In a breaker's key lock for dry cabinets, the closing door pushes a slide up to 50 mm along an upright steel flange with at most 25 N, and two rollers, 3,000 a year, must guide it there, keep it from lifting, and keep it from drifting sideways off the flange. From the slide's outer face, the flange stands 0.2 to 2.7 mm out and has slots 10.8 mm high; each roller turns on a 5.8 mm pin at mid-height of its slot, and a clip 9 mm across closes the pin 4.7 mm out.

Guiding in two directions takes two diameters. The body is 10 mm, which leaves 0.4 mm above and below in the slot. It touches only one edge at a time and can roll, yet stops the slide after a lift of about half a millimetre. The rim is 14 mm and overlaps the slot by 1.6 mm on each side, so the slide cannot leave the flange.

The body is 2.9 mm long for a flange of 2.5 mm, so the sheet is never pinched between rim and slide. With the 1.2 mm rim the roller is 4.1 mm long, 0.6 mm less than the clip allows, and the clip does not brake it. The 6 mm bore runs on the 5.8 mm pin without a bush, since loads are small and the slide moves only with the door.

It is turned complete from 11SMnPb30 bar and zinc-plated. The body's free edge is chamfered 0.3 mm.

CAD program (CadQuery, mm):

```python
"""Roller."""

import cadquery as cq

SHEET = 2.5
END_PLAY = 0.4
BREAK = 0.3
BORE = 6
ROLLER = [(14, 1.2), (10, SHEET + END_PLAY)]

(flange_d, flange_length), (hub_d, hub_length) = ROLLER

result = (
    cq.Workplane("XY")
    .circle(flange_d / 2)
    .extrude(flange_length)
    .faces(">Z")
    .workplane()
    .circle(hub_d / 2)
    .extrude(hub_length)
    .faces(">Z")
    .edges()
    .chamfer(BREAK)
    .faces(">Z")
    .workplane()
    .hole(BORE)
)
```
